This gear drives the output wheel of a small servo and is the most heavily loaded of the gears between motor and output. It spins on a fixed Ø1.2 pin at up to 320 rpm, greased. At stall it passes 93 mN m, which puts 69 N on its output teeth.

Heights in mm from the end of the gear below it on the pin:

- Driving pinion, 6.0 away: 10 teeth, module 0.25, 20°, shift +0.45, from −0.30 to 1.35. A Ø10.2 wheel on that axis ends at −0.30.
- Output wheel, same axis as that pinion: 31 teeth, module 0.3, 25°, shift −0.2, brass, from 1.50 to 4.00.
- Cover face round the pin: 4.20.
- The motor's Ø1 shaft, 5.7 away on the other side, ends at 0.15.

The step from the driving pinion must be 3.8 to 1. Yearly need: 100,000.

A step of 3.8 from 10 teeth means a 38-tooth wheel at module 0.25. It is 9.8 mm across and clears the motor's shaft by 0.3 mm. The output side needs 9 teeth at module 0.3 to fit the 6 mm centres.

With 69 N on so few teeth I want hardened steel: 69 / (2.5 × 0.3) = 92 MPa before the form factor, which roughly triples it. Wheel and pinion are moulded from steel powder as one piece, because a hob can't cut the pinion right up to the wheel and a pressed joint could slip.

The wheel's face is 1.1 mm, and it stands 0.35 mm clear of the wheels above and below. The pinion's teeth run past the whole output face. The gear is 4.1 mm long, with 0.05 mm free at each end, and closes with a plain nose against the cover. The bore has 0.03 mm of play and leaves 0.42 mm of wall under the teeth. A recess under the web takes the gate.

The part in CadQuery (millimetres):

```python
"""Gear C. z = 0 is the wheel's underside, 0.05 above the end of the gear below it; the output wheel lies towards +x."""

import math
import cadquery as cq

CAP_H = 5.5
MIDDLE_H = 11
LOWER_SEAM = CAP_H
UPPER_SEAM = LOWER_SEAM + MIDDLE_H
SPIGOT_H = 0.5
DECK_TOP = UPPER_SEAM + SPIGOT_H


class Gear:
    def __init__(self, module, teeth, shift, addendum=1, pressure_angle=20):
        self.module = module
        self.teeth = teeth
        self.shift = shift
        self.addendum = addendum
        self.pressure_angle = pressure_angle


SHIFT, STUB, BACKLASH, ROOT_ROUND = 0.45, 0.85, 0.015, 0.3
WHEEL_C = Gear(0.25, 38, -SHIFT)
PINION_C = Gear(0.3, 9, 0.2, STUB, 25)
FACE_A, FACE_B, FACE_C, FACE_OUT = 0.7, 0.8, 1.1, 2.5
WEB_C = 0.7
RIM_W = 0.5
WHEEL_HUB_D = 3.2
SLOPE = 0.2
WHEEL_GAP, END_PLAY, RUNNING_PLAY, BREAK = 0.35, 0.05, 0.03, 0.1
NOSE_H, NOSE_STEP = 0.1, 0.01  # plain running end of each pinion
WELL_DEPTH = 0.4
THRUST_H = 0.15
WELL_FLOOR = DECK_TOP - WELL_DEPTH
Z_A = WELL_FLOOR + THRUST_H + END_PLAY
Z_B = Z_A + FACE_A + WHEEL_GAP
Z_C = Z_B + FACE_B + WHEEL_GAP
Z_OUT = Z_C + FACE_C + WHEEL_GAP
GEAR_C_L = Z_OUT + FACE_OUT + END_PLAY + NOSE_H - Z_C
PIN_D = 1.2


def tip_d(gear):
    return gear.module * (gear.teeth + 2 * gear.addendum + 2 * gear.shift)


def root_d(gear):
    return gear.module * (gear.teeth - 2.5 + 2 * gear.shift)


def polar(r, angle):
    return r * math.cos(angle), r * math.sin(angle)


def toothed(gear):
    """The outline of an involute gear with round roots, and a tooth on +x."""
    pressure, pitch = math.radians(gear.pressure_angle), 2 * math.pi / gear.teeth
    pitch_r, root, tip = gear.module * gear.teeth / 2, root_d(gear) / 2, tip_d(gear) / 2
    base = pitch_r * math.cos(pressure)
    thick = gear.module * (math.pi / 2 + 2 * gear.shift * math.tan(pressure)) - BACKLASH

    def half(r):
        roll = math.acos(min(base / r, 1))
        return thick / (2 * pitch_r) + math.tan(pressure) - pressure - math.tan(roll) + roll

    foot = max(base, root + ROOT_ROUND * gear.module)
    middle = (foot + tip) / 2
    outline = cq.Workplane("XY").moveTo(*polar(foot, -half(foot)))
    for k in range(gear.teeth):
        turn = k * pitch
        outline = (
            outline
            .threePointArc(polar(middle, turn - half(middle)), polar(tip, turn - half(tip)))
            .threePointArc(polar(tip, turn), polar(tip, turn + half(tip)))
            .threePointArc(polar(middle, turn + half(middle)), polar(foot, turn + half(foot)))
            .threePointArc(polar(root, turn + pitch / 2), polar(foot, turn + pitch - half(foot)))
        )
    return outline.close()


def turned(points):
    """A turned solid from (radius, height) points."""
    return cq.Workplane("XZ").polyline(points).close().revolve(360, (0, 0, 0), (0, 1, 0))


def rim_r(wheel):
    return root_d(wheel) / 2 - RIM_W


def web_recess(wheel, face, web, hub_d):
    """Radius and height along the recess under a wheel's web, which keeps the gate's scar clear of the running faces."""
    hub, rim = hub_d / 2, rim_r(wheel)
    return [(hub, 0), (hub + SLOPE, face - web), (rim - SLOPE, face - web), (rim, 0)]


wheel = WHEEL_C
face = FACE_C
web = WEB_C
hub_d = WHEEL_HUB_D
pinion = PINION_C
length = GEAR_C_L
axle_d = PIN_D

bore = (axle_d + RUNNING_PLAY) / 2
# An even wheel is turned by half a tooth, so that all meshes are in step at neutral
gear = (
    toothed(wheel)
    .extrude(face)
    .rotate((0, 0, 0), (0, 0, 1), 0 if wheel.teeth % 2 else 180 / wheel.teeth)
    .union(toothed(pinion).extrude(length - NOSE_H))
    .union(cq.Workplane("XY").circle(root_d(pinion) / 2 - NOSE_STEP).extrude(length))
    .cut(turned(web_recess(wheel, face, web, hub_d)))
    .cut(turned([(0, 0), (bore + BREAK, 0), (bore, BREAK), (bore, length), (0, length)]))
)

result = gear
```
